Children use this fastener to join three beams of a construction kit face to face, and pull it out again later. No tool is allowed, and neither action may take more than 40 N.

All beams are 7.8 mm thick, stacked every 8 mm. Put zero midway between the first and second beam. The first then lies from -7.9 to -0.1 mm, the second from 0.1 to 7.9 and the third from 8.1 to 15.9. Their holes are 4.9 mm in the middle and widen slightly toward the faces. At each face the hole has a recess 6.2 mm across and 0.8 mm deep. Nothing may stand out beyond the outer faces.

The fastener must not slide through the stack. It carries up to 3.2 N crosswise. We use 20,000 a year, indoors.

A snap fit answers the hand-force limit, and the recesses give it something to hold. The pin is acetal, injection moulded, because it has to spring many times without cracking.

The shank is 4.8 mm across, and the whole pin is 23.7 mm long, so both ends stop 0.05 mm inside the outer faces. Each end has a lip 5.5 mm across, which sits in the last recess. To pass the 4.9 mm hole it must close by 0.6 mm; a slit 1.2 mm wide and 6.6 mm deep gives that room. Both flanks of the lip slope at about 45 degrees, so it goes in and comes out by hand. I estimate 30 N, to be tested.

A collar, 6 mm across and 1.7 mm long, fills the two facing recesses between the first and second beam and stops the pin sliding through. A flat on the collar holds the gate, whose stub then stays clear of the recess. A bore of about 3 mm keeps the wall thin and the prongs supple.

CAD program (FreeCAD, mm):

```python
"""Long pin."""

import math

import FreeCAD as App
import Part
from FreeCAD import Vector

PITCH = 8
PIN_D, PIN_BORE, COLLAR_D, COLLAR_L = 4.8, 3, 6, 1.7
LIP_D, LIP_W, LIP_L, SLIT_W, SLIT_L = 5.5, 4.85, 0.8, 1.2, 6.6  # a lip is LIP_D across the slit and LIP_W along it
PIN_END, PIN_WAIST = 7.85, 2.7  # the bore narrows inward
COLLAR_FLAT = 2.3  # from a pin's axis to a flat on its collar, which keeps the gate's vestige clear of the recess
FAR = 90  # beyond any piece

X, Y, Z = Vector(1, 0, 0), Vector(0, 1, 0), Vector(0, 0, 1)


def slot(middle, along, side, length, width):
    """A face with round ends, of the given overall length and width."""
    tip = along * (length / 2)
    a = along * ((length - width) / 2)
    b = side * (width / 2)
    return Part.Face(Part.Wire([
        Part.LineSegment(middle - a - b, middle + a - b).toShape(),
        Part.Arc(middle + a - b, middle + tip, middle + a + b).toShape(),
        Part.LineSegment(middle + a + b, middle - a + b).toShape(),
        Part.Arc(middle - a + b, middle - tip, middle - a - b).toShape(),
    ]))


def pin_tip(end):
    """Half section of a pin's lip, from the shank to the bore. Both flanks slope by about 45 degrees, so that a hand pushes it in and pulls it out."""
    way = math.copysign(1, end)
    return [(PIN_D / 2, end - way * LIP_L), (LIP_D / 2 + 0.03, end - way * 0.45), (PIN_D / 2 - 0.1, end), (PIN_BORE / 2, end)]


def prongs(shank, *ends):
    """Slits a shank's ends, and trims the lips to two lobes, which pass a hole as the prongs close."""
    lobes = slot(Vector(0, 0, -FAR), X, Y, LIP_D, LIP_W).extrude(Z * (2 * FAR))
    shank = shank.common(lobes)
    for end in ends:
        slit = slot(Vector(0, -PIN_D, end), Z, X, 2 * SLIT_L, SLIT_W).extrude(Y * (2 * PIN_D))
        shank = shank.cut(slit)
    return shank


def turned(corners):
    """A half section of (radius, z), revolved about z."""
    points = [Vector(r, 0, z) for r, z in corners]
    return Part.Face(Part.makePolygon(points + points[:1])).revolve(Vector(0, 0, 0), Z, 360)


end = PIN_END + PITCH

part = turned([*reversed(pin_tip(-PIN_END)), *pin_tip(end), (PIN_WAIST / 2, (end - PIN_END) / 2)])
part = prongs(part, -PIN_END, end)
collar = turned([(PIN_BORE / 2, -COLLAR_L / 2), (COLLAR_D / 2, -COLLAR_L / 2), (COLLAR_D / 2, COLLAR_L / 2), (PIN_BORE / 2, COLLAR_L / 2)])
part = part.fuse(collar).removeSplitter()
part = part.cut(Part.makeBox(FAR, 2 * FAR, COLLAR_L, Vector(COLLAR_FLAT, -FAR, -COLLAR_L / 2)))

result = part.removeSplitter()
Part.show(result)
```
